Two equal plates, 34 mm apart, carry the fingers of a powered claw. Design the plate. Datum: middle of its rear edge; x forwards, y to each side.

- Finger pivots, 6 mm pins: (87, ±54) and (81, ±76)
- Root hub: M5 screws at (8, ±18.5), 4 mm dowels at (16, ±14)
- Spacers, M4: (54, ±56)
- Front block, M3: (104, ±21); the block is 8 mm long
- Limit switches, M2.5, inside the lower plate, on one side only: x = 43 and 86, 37 from the middle

Screw heads must not stand out. Between the plates runs a crosshead, its pins from x = 54 to 89, its body reaching 7.5 mm behind them and 10 mm ahead; crews must be able to see it and wash out grit.

Each plate takes up to 400 N at any finger pivot. Outdoors. 240 a year.

The outline and the window go straight through, so the plate is cut by laser from 6061-T6, and its holes and groove are finished on the mill. Reaming pivots and dowel holes there keeps the two plates in line; a laser edge would not be true enough for pins.

The thickness is 5 mm. The M5 countersink takes 3 mm of it and leaves 2 mm under the head. At a pivot each plate carries up to 400 N on a 6 mm pin over 4 mm of hole: 17 MPa.

The outline widens from 52 mm at the root to 13 mm beyond the outer pivots, then narrows to a lip over the front block. A window from x = 42 to 86, up to 66 mm wide, shows the crosshead and lets grit out. With the claw fully open, the last 4 mm of the crosshead still show. A rounded rear end keeps metal between window and root.

The plate is symmetrical about its centreline, so the same piece serves above and below. A shallow groove marks off the front bar.

CAD program (build123d, mm):

```python
"""Claw plate."""

from collections import namedtuple
from math import acos, asin, cos, degrees, radians, sin, sqrt, tan
from build123d import *

EDGE = 0.5  # lead-in of a reamed hole
TIGHT = 0.02  # play of the root dowels in this plate, on the diameter
PLATE_T = 5
PLATE_ROOT, PLATE_CORNER_R, PLATE_FRONT, PLATE_LIP, PLATE_LIP_HALF = 26, 13, 96, 109, 31
WINDOW_REAR, WINDOW_FRONT, WINDOW_HALF, WINDOW_CORNER = 42, 86, 33, 7
ROOT_SCREW = (8, 18.5)
ROOT_DOWEL = (16, 14)
SPACER_AT = (54, 56)
FRONT_SCREW_Y = 21
PLATE_SEAM_W = 2
PLATE_SEAM_DEPTH = 0.4
FRONT_BLOCK_X = 100
FRONT_BLOCK_L = 8
CROSS_REAR = 7.5
CROSS_PIN_Y = 26
MAGNET_L = 8
REED_Y = 37
REED_SCREW_X = -3
REED_REACH = 4
INNER_PIVOT = (87, 54)
OUTER_PIVOT = (81, 76)
BAR_L = 84
CRANK_L = 25
LINK_L = 24
PIN_D = 6
JAW_FACE = -9
PAD_T = 14
OPENING = 205  # between the pads, fully open
PAD_Y = INNER_PIVOT[1] + JAW_FACE - PAD_T
METRIC = {2.5: (0.45, 2.9, 5), 3: (0.5, 3.4, 6), 4: (0.7, 4.5, 7.5), 5: (0.8, 5.5, 9.5), 6: (1, 6.6, 11), 8: (1.25, 9, 14), 12: (1.75, 13.5, 20)}
DRILL_POINT = 140
SINK_RATIO = 2.3
X, Y, Z = Vector(1, 0, 0), Vector(0, 1, 0), Vector(0, 0, 1)
Drilling = namedtuple("Drilling", "kind at along d depth blind pitch")


def drilled(at, along, d, depth, blind=False):
    return Drilling("drill", Vector(at), along, d, depth, blind, 0)


def reamed(at, along, d, depth, blind=False):
    return Drilling("ream", Vector(at), along, d, depth, blind, 0)


def tapped(at, along, d, depth, blind=False, pitch=None):
    return Drilling("tap", Vector(at), along, d, depth, blind, pitch or METRIC[d][0])


def countersunk(at, along, m, depth):
    d = m * SINK_RATIO
    return [drilled(at, along, METRIC[m][1], depth), Drilling("cone", Vector(at), along, d, d / 2, True, 0)]


def lead_in(at, along, d):
    """The chamfer at the mouth of a reamed hole."""
    return Drilling("cone", Vector(at), along, d + 2 * EDGE, d / 2 + EDGE, True, 0)


def eye(point, d, top, bottom=None):
    """A reamed hole down the z axis, with a lead-in at each end."""
    bottom = -top if bottom is None else bottom
    return [reamed((*point, top), -Z, d, top - bottom), lead_in((*point, top), -Z, d), lead_in((*point, bottom), Z, d)]


def pilot(hole):
    """Diameter and full depth of the drill that starts a hole."""
    if hole.kind == "tap":
        return round(hole.d - hole.pitch + 0.001, 1 if hole.d > 3 else 2), hole.depth + 2 * hole.pitch
    if hole.kind == "ream":
        return round(hole.d - (0.2 if hole.d < 13 else 0.5), 1), hole.depth + 0.6
    return hole.d, hole.depth


def cut_holes(holes):
    tools = []
    for hole in holes:
        mouth = Plane(hole.at, z_dir=hole.along)
        if hole.kind == "cone":
            tools.append(Solid.make_cone(hole.d / 2, 0, hole.depth, mouth))
        elif hole.blind and hole.kind != "sink":
            d, depth = pilot(hole)
            point = d / 2 / tan(radians(DRILL_POINT / 2))
            rim = [(0, 0), (hole.d / 2, 0), (hole.d / 2, hole.depth), *([(d / 2, hole.depth), (d / 2, depth)] if d < hole.d else []), (0, depth + point)]
            tools.append(mouth * Solid.revolve(Face(Wire.make_polygon([(r, 0, z) for r, z in rim])), 360, Axis.Z))
        else:
            tools.append(Solid.make_cylinder(hole.d / 2, hole.depth, mouth))
    for tool in tools:
        add(tool, mode=Mode.SUBTRACT)


def belt(*wheels):
    """The outline that runs anticlockwise round circles (x, y, radius): no radius is a corner, a negative one an inside bend."""
    wheels = [(Vector(w[0], w[1]), w[2] if len(w) > 2 else 0) for w in wheels]
    runs, edges = [], []
    for (a, ra), (b, rb) in zip(wheels, wheels[1:] + wheels[:1]):
        out = (b - a).normalized().rotate(Axis.Z, -degrees(acos((ra - rb) / (b - a).length)))
        runs.append((a + out * ra, b + out * rb))
    for (p, q), (following, _), (_, r) in zip(runs, runs[1:] + runs[:1], wheels[1:] + wheels[:1]):
        edges += [Edge.make_line(p, q), *([Edge.make_tangent_arc(q, q - p, following)] if r else [])]
    return Face(Wire(edges))


def prism(face, axis, start, end, mode=Mode.ADD):
    """Extrudes an outline drawn in (y, z), (x, z) or (x, y) along the third axis."""
    plane, way = {"X": (Plane.YZ, X), "Y": (Plane.XZ, Y), "Z": (Plane.XY, Z)}[axis]
    extrude(Pos(way * start) * (plane * face), end - start, dir=way, mode=mode)


def crank_pin(angle):
    """Where the crank of an inner bar ends when the finger has swung out by that angle."""
    return INNER_PIVOT[0] + CRANK_L * sin(angle), INNER_PIVOT[1] - CRANK_L * cos(angle)


def crosshead_at(angle):
    x, y = crank_pin(angle)
    return x - sqrt(LINK_L**2 - (y - CROSS_PIN_Y) ** 2)


SHUT_ANGLE, OPEN_ANGLE = asin(-PAD_Y / BAR_L), asin((OPENING / 2 - PAD_Y) / BAR_L)
CROSS_SHUT, CROSS_X, CROSS_OPEN = (crosshead_at(angle) for angle in (SHUT_ANGLE, 0, OPEN_ANGLE))
REEDS_X = [round(x + MAGNET_L / 2 - CROSS_REAR) for x in (CROSS_SHUT - 0.4 - REED_REACH, CROSS_OPEN - 1 + REED_REACH)]


def both(point):
    return [(point[0], -point[1]), point]


PLATE_SCREWS = {5: both(ROOT_SCREW), 4: both(SPACER_AT), 3: both((FRONT_BLOCK_X + FRONT_BLOCK_L / 2, FRONT_SCREW_Y))}
CLAW_PLATE_HOLES = [*[h for m, places in PLATE_SCREWS.items() for p in places for h in countersunk((*p, PLATE_T), -Z, m, PLATE_T)],
                    *[h for p in both(INNER_PIVOT) + both(OUTER_PIVOT) for h in eye(p, PIN_D, PLATE_T, 0)], *[h for p in both(ROOT_DOWEL) for h in eye(p, 4 + TIGHT, PLATE_T, 0)],
                    *[tapped((*p, PLATE_T), -Z, 2.5, PLATE_T) for x in REEDS_X for p in both((x + REED_SCREW_X, REED_Y))]]
PLATE_SEAM = both((PLATE_FRONT - PLATE_SEAM_W, PLATE_LIP_HALF))  # sets off the front bar


def claw_plate_outline():
    half = [(3, PLATE_ROOT - 3, 3), (*OUTER_PIVOT, PLATE_CORNER_R), (PLATE_FRONT - 4, INNER_PIVOT[1], 4), (PLATE_FRONT + 3, PLATE_LIP_HALF + 3, -3), (PLATE_LIP - 2, PLATE_LIP_HALF - 2, 2)]
    corners = [(WINDOW_FRONT - WINDOW_CORNER, side * (WINDOW_HALF - WINDOW_CORNER), WINDOW_CORNER) for side in (-1, 1)]
    window = belt(*corners, (WINDOW_REAR + WINDOW_HALF - 3, 0, WINDOW_HALF - 3))
    return belt(*[(x, -y, r) for x, y, r in half], *half[::-1]) - window


with BuildPart() as piece:
    prism(claw_plate_outline(), "Z", 0, PLATE_T)
    prism(belt(*[(*p, PLATE_SEAM_W / 2) for p in PLATE_SEAM]), "Z", PLATE_T - PLATE_SEAM_DEPTH, PLATE_T, Mode.SUBTRACT)
    cut_holes(CLAW_PLATE_HOLES)

result = piece.part
```
